- Purpose: close the underside of a mobile robot's bay beneath its two drive motors, and come off for repairs.
- Datum: undersides of the two floor plates, 43.2 mm above the ground, and the machine's centre.
- Floor plates: they end 70 mm before and behind the centre. Each has three M4 threads, 85 mm from the centre, at 0 and ±170 mm across.
- Side walls: inner faces 410 mm apart. Each has a 94 mm wide opening for its drive, which the foam seal shuts. On both sides of it a foot reaches 12.1 mm below the datum and closes the end of this part.
- Drive units: 82 mm square, axis 56.8 mm above the datum. They drop up to 13.6 mm and tilt 3°.
- Foam seals round the drives, 112 mm wide, stand on this part 10.2 mm below the datum.
- Ground: nothing lower than 25 mm above it.
- Exposed to floor dirt, drips and stones.
- 500 a year.

A flat sheet would not do. The drive's lower edge is 15.8 mm above the floor plates' underside at rest; a 13.6 mm drop and the tilt use all of that. So the pan is dished 10.2 mm, which also puts its flat 112 mm middle where the foam seals stand.

It carries only itself, so 1.9 mm galvanised sheet is enough and needs no paint. It is laser-cut and bent four times, all the bends parallel. Its underside is 31.1 mm above the ground.

The flanges reach from 70 to 96 mm each way and lie flat under the floor plates, with the screws 11 mm from the edge. The six holes are 5.1 mm for M4 screws, which takes up the error of four bends and a welded frame. At 408 mm wide the pan slips between the walls with 1 mm a side.

The model, in CadQuery:

```python
"""Belly pan. Closes the bay under the drive motors; it is dished for their swing.

Heights are measured from the ground: the datum, the floor plates' undersides, is at z = BASE_Z (43.24).
"""

import math

import cadquery as cq

T2 = 1.9
T5 = 4.76
BEND_R = 2
CLEAR = {3: 3.4, 4: 4.5, 5: 5.5, 6: 6.8, 8: 9, 10: 11, 12: 13}
CUT_PLAY = 0.6

SKIRT_Z = 48
BASE_Z = SKIRT_Z - T5
WALL_Y = 205
FLOOR_FROM = 70
PAN_Z, PAN_FLAT, PAN_END = 33, 56, 96
PAN_SCREWS = [(x, y) for x in (-85, 85) for y in (-170, 0, 170)]


def mirrored(corners):
    """Corners on the +u side, followed by their images."""
    return [*corners, *[(-u, v) for u, v in reversed(corners)]]


def bends(*corners):
    """Picks the edges along y through the (x, z) corners, on both sides."""

    def at_corner(edge):
        c = edge.Center()
        return any(math.hypot(abs(c.x) - x, c.z - z) < 0.01 for x, z in corners)

    return at_corner


# The underside's bends lie further out, by the mitre of the sheet's thickness
slope = math.atan2(BASE_Z - PAN_Z, FLOOR_FROM - PAN_FLAT)
mitre = T2 * math.tan(slope / 2)

top = [(PAN_END, BASE_Z), (FLOOR_FROM, BASE_Z), (PAN_FLAT, PAN_Z)]
under = [(PAN_END, BASE_Z - T2), (FLOOR_FROM + mitre, BASE_Z - T2), (PAN_FLAT + mitre, PAN_Z - T2)]

pan = (
    cq.Workplane("XZ")
    .polyline(mirrored(top) + mirrored(under)[::-1])
    .close()
    .extrude(WALL_Y - 1, both=True)
)
pan = pan.edges("|Y").filter(bends(top[2], under[1])).fillet(BEND_R)
pan = pan.edges("|Y").filter(bends(top[1], under[2])).fillet(BEND_R + T2)

result = (
    pan.copyWorkplane(cq.Workplane("XY", origin=(0, 0, BASE_Z)))
    .pushPoints(PAN_SCREWS)
    .hole(CLEAR[4] + CUT_PLAY)
)
```
